Two of these pins join the winding of a small 12 V motor to its circuit board and fix the board's angle. Measure from the board's underside, upward.

- Board: 0.8 mm thick, with a 0.8 mm hole for the pin, soldered underneath. There is 1 mm of free room below it.
- Plastic post: its end face lies at 2.1 mm. In it is a blind hole, 0.56 mm across and 1.45 mm deep, with a 0.8 mm countersunk mouth. The pin is pressed in and must stay put while the winding is made.
- Between board and post, the end of a 0.17 mm copper wire is wound round the pin and soldered.
- Current: 0.6 A at most in running, 1.6 A for a second if the rotor is blocked, which is 12 V across the winding's 7.4 Ω.
- Surroundings: up to 100 °C.
- Quantity: 1,000,000 a year.

Brass C260 heads well from wire, and a tin coat takes the solder at both joints. At a million a year a header is the right machine: it reduces both ends and leaves a shoulder without cutting.

The pin is 0.6 mm thick. Even blocked it carries only 1.6 A / 0.28 mm² = 5.7 A/mm², which warms the brass by less than 1 K in that second, and it has 0.1 mm of room all round in the board's hole.

Its 4 mm length adds up from 0.6 mm below the board for the solder, 0.8 mm in the board, 1.3 mm for the wire and 1.3 mm in the post. The blind hole keeps 0.15 mm spare, so the pin stops on its shoulder and not on the hole's bottom.

The shoulder is 1 mm across, wider than the countersunk mouth, and 0.25 mm thick. That leaves 1.05 mm to wind the wire on. The pressed end is knurled to grip the plastic, and both tips have 0.1 mm chamfers.

The model, in CadQuery:

```python
"""Terminal pin. Knurled where the plastic post grips it, and pressed in up to its shoulder. z = 0 is the tail's tip, 0.6 mm below the board's underside."""

import cadquery as cq

BOARD_T = 0.8
PIN_D = 0.6
PIN_END = 0.1
PIN_TAIL = 0.6
PIN_IN = 1.3
SHOULDER_D = 1
SHOULDER_T = 0.25
WRAP_L = 1.3
PIN_L = PIN_TAIL + BOARD_T + WRAP_L + PIN_IN

shoulder = (
    cq.Workplane("XY", origin=(0, 0, PIN_L - PIN_IN - SHOULDER_T))
    .circle(SHOULDER_D / 2)
    .extrude(SHOULDER_T)
)

pin = (
    cq.Workplane("XY")
    .circle(PIN_D / 2)
    .extrude(PIN_L)
    .edges("%CIRCLE")
    .chamfer(PIN_END)
    .union(shoulder)
)

result = pin
```
